Between a gimbal's tilt motor and the cradle that holds its camera, a block is needed that lets the cradle slide for balance and be clamped by hand. Heights are from the motor's face. The motor's turning flange, 56 mm across, ends at 7 mm; nothing else may come lower than 4 mm. It has a 16 mm bore for leads and four M4 threads, 6 mm deep, on 16 x 44 mm. The cradle's underside is at 26 mm. Below it hangs a dovetail rib 7.7 mm high, with 60 degree flanks, 24.5 mm wide at its root and 32.5 mm near its crest, running along the 44 mm side of the thread pattern. A sensor board, 20 x 20 x 3 mm with a plug 5 mm long below, must turn with the camera. The load is 68 N in any direction, 120 mm above the block's foot. 150 a year.

I turn a disc of 60 mm, 22 mm high, from 6061. A recess in its foot, 56 mm across and 3 mm deep, centres it on the flange.

Across the top runs a dovetail slot, 8 mm deep and 34 mm wide at its floor. An M5 thread from the side takes a thumb screw that pushes the rib against the far flank. The rib stays 0.3 mm off the floor, so it bears on its shoulders.

The four M4 screws sit in the slot's floor, with heads sunk 4.5 mm so that the rib passes over them. They reach 5.5 mm into the flange. The load's 8 N m, tipping the block the short way, pulls each with under 100 N.

That leaves the middle of the floor free. A pocket 24 mm square and 4 mm deep holds the sensor under the rib, and its plug hangs into the 16 mm bore, where the leads come up.

The model, in CadQuery:

```python
"""Riser. The model's z is from its foot, 4 mm above the motor's face. FLANGE_Z is from that face, TILT_Z and CRADLE_Z from the rails of the track below."""

import math
import cadquery as cq

SIDES = (-1, 1)
UNC = 9.525  # 3/8-16 UNC tripod thread, ISO 1222
CLEARANCE = {2: 2.4, 3: 3.4, 4: 4.5, 5: 5.5, UNC: 10}
COUNTERBORE = {3: 6, 4: 8, 5: 10}


def corners(x, y, middle=0):
    return [(middle + a * x, b * y) for a in SIDES for b in SIDES]


LINK_GAP = 4
FLANGE_D = 56
FLANGE_Z = 7
FLANGE_BOLTS = corners(8, 22)
SHAFT_BORE = 16
FLANGE_PILOT = FLANGE_Z - LINK_GAP
TILT_Z = 246

RISER_DOVETAIL = (34, 8)
DOVETAIL_ANGLE = 60
CRADLE_Z = 272
RISER_R, RISER_H, RISER_GRIP = 30, CRADLE_Z - TILT_Z - LINK_GAP, 9.5
RISER_FLOOR = RISER_H - RISER_DOVETAIL[1]
RISER_PROFILE = [
    (SHAFT_BORE / 2 + 0.5, FLANGE_PILOT),
    (FLANGE_D / 2, FLANGE_PILOT),
    (FLANGE_D / 2, 0.3),
    (FLANGE_D / 2 + 0.3, 0),
    (RISER_R - 0.5, 0),
    (RISER_R, 0.5),
    (RISER_R, RISER_H - 1),
    (RISER_R - 1, RISER_H),
    (SHAFT_BORE / 2, RISER_H),
    (SHAFT_BORE / 2, FLANGE_PILOT + 0.5),
]
SENSOR_POCKET, SENSOR_Z = (24, 24, 3.5), RISER_FLOOR - 4


def mirrored(points):
    return [(-x, y) for x, y in reversed(points)]


def flank(dovetail, height, play=0):
    """Half a dovetail's width at that height over the floor of its slot."""
    return dovetail[0] / 2 - play - height / math.tan(math.radians(DOVETAIL_ANGLE))


def dovetail_mouth(dovetail):
    return 2 * flank(dovetail, dovetail[1] - 1)


def dovetail_slot(dovetail):
    depth, jaw = dovetail[1], dovetail_mouth(dovetail) / 2
    side = [(flank(dovetail, 0), 0), (jaw, depth - 1), (jaw, depth)]
    return side + mirrored(side)


slot = (
    cq.Workplane("XZ", origin=(0, 0, RISER_FLOOR))
    .polyline(dovetail_slot(RISER_DOVETAIL))
    .close()
    .extrude(RISER_R, both=True)
)

length, width, corner = SENSOR_POCKET
sensor_pocket = (
    cq.Workplane("XY", origin=(0, 0, SENSOR_Z))
    .rect(length, width)
    .extrude(RISER_FLOOR - SENSOR_Z)
    .edges("|Z")
    .fillet(corner)
)

riser = (
    cq.Workplane("XZ")
    .polyline(RISER_PROFILE)
    .close()
    .revolve(360, (0, 0), (0, 1))
    .cut(slot)
    .cut(sensor_pocket)
)

riser = (
    riser.copyWorkplane(cq.Workplane("XY", origin=(0, 0, RISER_FLOOR)))
    .pushPoints(FLANGE_BOLTS)
    .cboreHole(CLEARANCE[4], COUNTERBORE[4], RISER_FLOOR - RISER_GRIP, depth=RISER_FLOOR)
)

riser = (
    riser.copyWorkplane(cq.Workplane("YZ", origin=(RISER_R, 0, 0)))
    .pushPoints([(0, RISER_H - RISER_DOVETAIL[1] / 2)])
    .hole(5, depth=19.5)
)

result = riser
```
